- A welding torch turns on a robot's flange, but its cable must not twist. This piece stays with the cable, and the torch turns round it.
- Datum: the flange face; plus is toward the torch.
- Torch side: a bronze bush, 20 mm bore (slightly less once pressed in), from 17 to 50 mm. A closed floor at 50 mm has an off-centre gas hole and a 4 mm hole for the wire's liner.
- Between 12 and 17 mm the room is 30 mm wide. Behind it, from 9 to 12 mm, the bore is 24 mm.
- A slip ring with a 22 mm bore, from −13 to 9 mm, must follow this piece.
- Cable: hollow M12 end, 12 mm long, on a copper washer of 17 mm outside diameter.
- Passes 420 A at 60% duty through a bought louvred band, 11.6 mm wide, for a 20 mm bore and an 18.6 mm groove; also gas, and the 4 mm liner.
- 630°/s, back and forth. Yearly need: 400.

One turned brass piece can be journal, conductor and gas pipe at once. Brass is a poor partner for bronze, as both are soft copper alloys and gall when dry. But at 630°/s the journal slides at only 0.11 m/s, and it carries little more than the cable's pull, so grease is enough: a thin film of contact grease that suits the O-rings' rubber goes on journal, collar, band and the two O-rings that seal the gas at assembly, and is renewed when the spindle is out. The O-ring that grips the slip ring stays dry, as it drives by friction.

The journal is 19.92 mm, which leaves play after the bush has closed in pressing. The contact band sits in the middle of it, in a groove 12 mm wide. An O-ring of 16 × 2 on each side seals the gas: the 16.6 mm groove leaves 1.7 mm for a 2 mm cord.

A 28 mm collar lies in the wide room between 12 and 17 mm and holds the spindle both ways. The front ends at 49 mm, so gas leaving the 6.5 mm bore can spread to its off-centre hole.

Behind the collar, a third O-ring in an 18.6 mm groove grips the slip ring. The end at −26 mm has the M12 thread and two flats of 19 mm, so a spanner can hold it against the cable.

The smallest section before the band is under the first seal: 183 mm², or 2.3 A/mm².

The model, in FreeCAD:

```python
"""Rotary spindle. Stands still with the torch cable while the torch turns round it."""

import math
import FreeCAD as App
import Part
from FreeCAD import Vector

THREADS = {12: (1.75, 10.2)}  # pitch, core drill
POINT = math.tan(math.radians(20))  # height of a 140 degree drill point over its radius


def spun(profile):
    """The solid of a profile (radius, z) about the z axis."""
    points = [Vector(r, 0, z) for r, z in profile]
    face = Part.Face(Part.makePolygon(points + points[:1]))
    return face.revolve(Vector(0, 0, 0), Vector(0, 0, 1), 360)


def stepped(start, outside, inside, chamfer):
    """The profile of a turned piece. outside, inside: (diameter, z at which it ends) from z = start on."""
    def side(steps):
        points, z = [], start
        for d, end in steps:
            points += [(d / 2, z), (d / 2, end)]
            z = end
        return points
    points = side(outside) + side(inside)[::-1]
    profile = []
    for before, here, after in zip(points[-1:] + points[:-1], points, points[1:] + points[:1]):
        a = Vector(before[0] - here[0], before[1] - here[1], 0)
        b = Vector(after[0] - here[0], after[1] - here[1], 0)
        size = min(chamfer, 0.35 * a.Length, 0.35 * b.Length)
        if size >= 0.15 and a.cross(b).z < 0:
            profile += [(here[0] + v.x * size / v.Length, here[1] + v.y * size / v.Length) for v in (a, b)]
        else:
            profile.append(here)
    return profile


BODY_BACK = 12
CABLE_THREAD = 12
CABLE_BORE = 6.5


def cable_thread(z):
    pitch, drill = THREADS[CABLE_THREAD]
    r, core = CABLE_THREAD / 2, drill / 2
    depth = 13
    drilled = depth + 2.5 * pitch
    return spun([(0, z), (r, z), (r, z + depth), (core, z + depth), (core, z + drilled), (0, z + drilled + core * POINT)])


SLIP_RING = (22, 42, 22)
DRIVE_RING_Z = 2
BUSH_Z = (17, 50)
SPINDLE_D = 20
SPINDLE_BACK = -26
SPINDLE_RING_Z = (23, 41)
SPINDLE_PLAY = 0.08
CONTACT_BAND, BAND_Z = (18.6, 20.2, 11.6), 26.2
SPINDLE_GROOVES = [(16.6, SPINDLE_RING_Z[0], 2.8), (CONTACT_BAND[0], BAND_Z + CONTACT_BAND[2] / 2, 12), (16.6, SPINDLE_RING_Z[1], 2.8)]  # root, middle, width
SPINDLE = stepped(SPINDLE_BACK, [(SLIP_RING[0] - 0.1, DRIVE_RING_Z - 1.4), (18.6, DRIVE_RING_Z + 1.4), (SLIP_RING[0] - 0.1, BODY_BACK + 0.1), (28, BUSH_Z[0] - 0.1),
                        *[step for d, z, w in SPINDLE_GROOVES for step in ((SPINDLE_D - SPINDLE_PLAY, z - w / 2), (d, z + w / 2))],
                        (SPINDLE_D - SPINDLE_PLAY, BUSH_Z[1] - 1)], [(THREADS[CABLE_THREAD][1], SPINDLE_BACK + 16), (CABLE_BORE, BUSH_Z[1] - 1)], 0.3)


def spanner_flats(across, z, length):
    return [Part.makeBox(2, 20, length, Vector(x, -10, z - length / 2)) for x in (across / 2, -across / 2 - 2)]


SPINDLE_FLATS = spanner_flats(19, SPINDLE_BACK + 3, 14)

result = spun(SPINDLE)
for tool in SPINDLE_FLATS + [cable_thread(SPINDLE_BACK)]:
    result = result.cut(tool)
result = result.removeSplitter()
Part.show(result)
```
